- Seals the lid of a refrigerated benchtop centrifuge to the rim of its round cold chamber, and covers the joint between chamber bowl and deck so that spills cannot enter it.
- Datum: the rotor's axis, and the deck's top face as z = 0.
- Deck: 4 mm plate with a round opening of 236 mm radius.
- Bowl: inner wall at 226 mm radius. It turns outward through a 7 mm radius into a flat lip at z = -4, under the deck.
- Fixing: glued all round to the deck and to the bowl.
- Shut lid: flat underside at z = +5, from 216 to 250 mm radius.
- The whole lid must shut by hand with less than 50 N, and most of that goes into its gas spring.
- The rotor's buckets swing out to 210 mm radius.
- Temperature -10 to +40 °C; wiped with water and ethanol.
- 2,500 a year.

The seal has to close a ring about 500 mm across and may add little to the closing force. So the lid bends a thin lip instead of squashing a solid section. The lip is about 1.3 mm thick and rises outward at roughly 30°. Its tip stands 6.5 mm above the deck, and the lid at 5 mm presses it down by 1.5 mm. The deck is still 3.5 mm below it then.

An inner rib ends 1 mm under the lid. It narrows the way for splashes but takes no closing force.

The underside steps over the bowl's lip and 7 mm onto the deck, which covers the cut edge. A 2 mm skirt hangs 8 mm down inside the bowl, past the bend, and the top slopes inward there, so drips return to the chamber.

EPDM suits cold, water and ethanol. Every face can be seen from above or below, so a plain two-part mould opens along the axis.

CAD program (FreeCAD, mm):

```python
"""Gasket. The lid bends the thin outer lip down by 1.5 and stays 1 above the inner rib.

Heights count from the bench here: the deck's top, z = 0 in the brief, lies at z = 290.
"""

import math

import FreeCAD as App
import Part
from FreeCAD import Vector

DECK_Z = 290
DECK_T = 4
MOUTH_R = 236
BOWL_R = 226
BOWL_LIP = 7
BOWL_TOP = DECK_Z - DECK_T
GASKET_R, GASKET_Z, GASKET_ROOT, GASKET_LIP = 250, 296.5, 243, 1.5
LINER_Z = 295


def outline(points):
    """A face in the XZ plane through points (u, v) or (u, v, corner radius)."""
    corners = [Vector(p[0], 0, p[1]) for p in points]
    edges, ends = [], []
    for i, p in enumerate(points):
        corner = corners[i]
        if len(p) == 2:
            ends.append((corner, corner, None))
            continue
        r = p[2]
        before = (corners[i - 1] - corner).normalize()
        after = (corners[(i + 1) % len(corners)] - corner).normalize()
        half = before.getAngle(after) / 2
        setback = r / math.tan(half)
        inward = (before + after).normalize()
        middle = corner + inward * (r / math.sin(half) - r)
        ends.append((corner + before * setback, corner + after * setback, middle))
    for i, (start, end, middle) in enumerate(ends):
        if middle is not None:
            edges.append(Part.Arc(start, middle, end).toShape())
        edges.append(Part.LineSegment(end, ends[(i + 1) % len(ends)][0]).toShape())
    return Part.Face(Part.Wire(edges))


def turned(points):
    """A solid of revolution about z through points (radius, z)."""
    return outline(points).revolve(Vector(0, 0, 0), Vector(0, 0, 1), 360)


skirt_z, rib = BOWL_TOP - BOWL_LIP - 1, LINER_Z - 1

result = turned([
    (BOWL_R - 2, skirt_z), (BOWL_R, skirt_z), (BOWL_R, BOWL_TOP, BOWL_LIP), (MOUTH_R, BOWL_TOP),
    (MOUTH_R, DECK_Z), (GASKET_ROOT, DECK_Z), (GASKET_ROOT, DECK_Z + 1),
    (GASKET_R, GASKET_Z - GASKET_LIP), (GASKET_R, GASKET_Z), (GASKET_ROOT - 1, rib - 2, 2),
    (MOUTH_R + 2, rib - 2, 2), (MOUTH_R - 1, rib, 2), (MOUTH_R - 5, rib, 2), (BOWL_R - 2, rib - 4, 4),
])
Part.show(result)
```
